The upright plate of a sliding carriage joins everything that moves to the guides. Datum: lower left corner of its front face; x to the right, h upwards.

Behind it are two size 25 guide blocks, 48 mm high, centred at x 82, h 44 and h 146, with M6 threads on 35 x 35 mm. In front, a 20 mm shelf stands flush with the bottom edge: M8 screws from behind at x 30, 66 and 102, and 6 mm dowels at x 10 and 120, all at h 10. A 20 mm gusset stands at x 82, with M8 screws from behind at h 55 and 125.

A cylinder mount sits on the right edge: four M5 at h 65, 80, 110 and 125, 7 mm behind the front face. A cable chain bracket needs two M5 in the left edge at h 145 and 170.

About 470 N hangs 65 mm in front of the plate, 82 mm left of the blocks. The cylinder pushes with up to 805 N. Keep it light. 300 a year.

The load is modest, but it hangs in front and to one side, so I want a stiff plate with true faces. I mill it 20 mm thick, 130 mm wide and 183 mm high, from 25 mm 6061, as the ledge on its back makes it 22 mm overall.

The lower gusset screw lies right in front of a guide block, and the upper one partly so. Their heads must not touch it, so I sink them, and the shelf's alike, 8.5 mm into the back, leaving 11.5 mm under them. The block screws go in from the front, and their sunk heads leave 24 mm between the two columns, enough for the 20 mm gusset.

On the back, a ledge 110 mm long and 2 mm high rests on the upper edge of the lower block, at h 68. It squares the plate to the rail and takes the weight while the block screws are tightened.

The edge threads for cylinder mount and chain are 13 mm deep, over twice the M5 diameter. The dowel holes are a press fit. The plate is anodised.

CAD program (CadQuery, mm):

```python
"""Carriage plate."""

import cadquery as cq

PITCH = {3: 0.5, 4: 0.7, 5: 0.8, 6: 1, 8: 1.25, 10: 1.25}
CLEAR = {3: 3.4, 4: 4.5, 5: 5.5, 6: 6.6, 8: 9}
COUNTERBORE = {6: (11, 6.5), 8: (14, 8.5)}
FORK_T = 15
EDGE = 0.8
DISC_T = 15
HUB_H = 54
DISC_Z = FORK_T
HUB_Z = DISC_Z + DISC_T
SPINDLE_Z, SPINDLE_FLANGE_T, RUNNING_GAP = HUB_Z + HUB_H, 13, 1
HOUSING_H = 74
FLANGE_T = 12
HOUSING_Z = SPINDLE_Z + SPINDLE_FLANGE_T + RUNNING_GAP
GEARBOX_Z = HOUSING_Z + HOUSING_H
PLATE_T, PLATE_W = 20, 130
SHELF_TOP = GEARBOX_Z - FLANGE_T
SHELF_Z = SHELF_TOP - PLATE_T
CARRIAGE_H = 183
SHELF_SCREW_XS = (30, 66, 102)
GUSSET_SCREW_HS = (35, 105)
SHELF_DOWEL_XS = (10, 120)
CHAIN_SCREW_HS = (145, 170)  # M5 in the left edge, for the end bracket of the router's cable chain
SLIDE_Z = 235
RAIL_SPAN = 102
BLOCK_X = 82
BLOCK_W = 48
BLOCK_HOLES = 35
RAIL_SIDES = (-RAIL_SPAN / 2, RAIL_SPAN / 2)
LEDGE_H, LEDGE_W, LEDGE_L = 2, 6, 110  # datum edge, rests on the lower guide block
DOWEL_D = 6
MOUNT_SCREW_IN = 7
MOUNT_SCREW_HS = (-30, -15, 15, 30)
BLOCK_SCREWS = [(BLOCK_X + i * BLOCK_HOLES / 2, SLIDE_Z - SHELF_Z + y + j * BLOCK_HOLES / 2) for y in RAIL_SIDES for i in (-1, 1) for j in (-1, 1)]
BACK_SCREWS = [(x, PLATE_T / 2) for x in SHELF_SCREW_XS] + [(BLOCK_X, PLATE_T + h) for h in GUSSET_SCREW_HS]
SHELF_DOWELS = [(x, PLATE_T / 2) for x in SHELF_DOWEL_XS]
MOUNT_THREAD = 13

FRONT = cq.Workplane("XY")
BACK = cq.Workplane(cq.Plane(origin=(0, 0, -PLATE_T), xDir=(1, 0, 0), normal=(0, 0, -1)))  # y points down
RIGHT = cq.Workplane("YZ", origin=(PLATE_W, 0, 0))
LEFT = cq.Workplane(cq.Plane(origin=(0, 0, 0), xDir=(0, 1, 0), normal=(-1, 0, 0)))  # y points to the back


def tap_drill(size, depth):
    """Diameter and depth of the drilled hole under a blind thread."""
    return round(size - PITCH[size], 1), depth + 2 * PITCH[size]


def tapped_holes(part, side, points, size, depth):
    core, deep = tap_drill(size, depth)
    return (
        part.copyWorkplane(side)
        .pushPoints(points).hole(size, depth)
        .pushPoints(points).hole(core, deep)
    )


def sunk_holes(part, side, points, size):
    return part.copyWorkplane(side).pushPoints(points).cboreHole(CLEAR[size], *COUNTERBORE[size])


plate = (
    cq.Workplane("XY")
    .rect(PLATE_W, CARRIAGE_H, centered=False)
    .extrude(-PLATE_T)
    .faces("|Z").edges().chamfer(EDGE)
)
ledge = (
    cq.Workplane("XY")
    .center(PLATE_W / 2, SLIDE_Z - SHELF_Z + RAIL_SIDES[0] + BLOCK_W / 2 + LEDGE_W / 2)
    .rect(LEDGE_L, LEDGE_W)
    .extrude(-PLATE_T - LEDGE_H)
)
plate = plate.union(ledge)
plate = plate.copyWorkplane(FRONT).pushPoints(SHELF_DOWELS).hole(DOWEL_D)
plate = sunk_holes(plate, FRONT, BLOCK_SCREWS, 6)  # square block 25 table
plate = sunk_holes(plate, BACK, [(x, -y) for x, y in BACK_SCREWS], 8)
plate = tapped_holes(plate, RIGHT, [(SLIDE_Z - SHELF_Z + h, -MOUNT_SCREW_IN) for h in MOUNT_SCREW_HS], 5, MOUNT_THREAD)
plate = tapped_holes(plate, LEFT, [(h, PLATE_T / 2) for h in CHAIN_SCREW_HS], 5, MOUNT_THREAD)

result = plate
```
